- A pulley block travels up and down in a tower. One guide on each side keeps it from turning.
- Datum: the outer face of the block's side plate, at the plate's middle.
- Side plate: steel, 4 mm thick, 60 mm wide and 240 high, with two tapped M4 holes 15 mm in front of and behind the datum.
- Guide rod: bright stainless, 14 mm, upright, with its axis 27 mm out from the plate.
- Travel 551 mm, up to 3.3 m/s in short strokes, with many strokes a day.
- Load: the ropes pull in line with the travel, so only small side forces reach the guide.
- It has to run quietly without grease, because electronics stand nearby.
- Quantity: 300 a year.

Light side forces, a smooth stainless rod and no grease point to a plain plastic bearing. Acetal slides dry on steel and is stiff enough to be its own bracket, so the guide is one block with no separate bush. It is sawn from bar and drilled in a jig; 300 a year wouldn't repay a mould.

- The block stands 40 mm out from the plate, which puts about 6 mm of acetal beyond the rod.
- It is 40 mm long on the rod, nearly three rod diameters, so it doesn't tilt and jam.
- The bore is 14.25 mm. The 0.25 mm of play allows for small errors between the two rods.
- It is 44 mm wide, inside the plate's 60, with room for a screw on each side of the rod. About 5.6 mm of material stays between screw hole and bore.
- The two 4.5 mm holes run right through, so long M4 screws clamp the whole block to the plate.

The model, in build123d:

```python
"""Block guide."""

from build123d import *

CLEAR = {3: 3.4, 4: 4.5, 5: 5.5, 6: 6.6, 8: 9, 10: 11, 12: 13.5}  # clearance holes by thread
SIDES = (1, -1)  # a screw on each side of the rod
SHEAVE_GAP = 28
LUG_T = 4
ROD_X = 45
GUIDE_SIZE = (40, 44, 40)
GUIDE_BORE = 14.25
GUIDE_SCREWS = 15


def aim(origin, z_dir, x_dir=None):
    return Plane(origin=origin, z_dir=z_dir, x_dir=x_dir).location


GUIDE_FROM = SHEAVE_GAP / 2 + LUG_T

with BuildPart() as part:
    Box(*GUIDE_SIZE, align=(Align.MIN, Align.CENTER, Align.CENTER))
    with Locations((ROD_X - GUIDE_FROM, 0, 0)):
        Hole(GUIDE_BORE / 2)
    with Locations(*[aim((0, k * GUIDE_SCREWS, 0), (1, 0, 0)) for k in SIDES]):
        Hole(CLEAR[4] / 2)

result = part.part
```
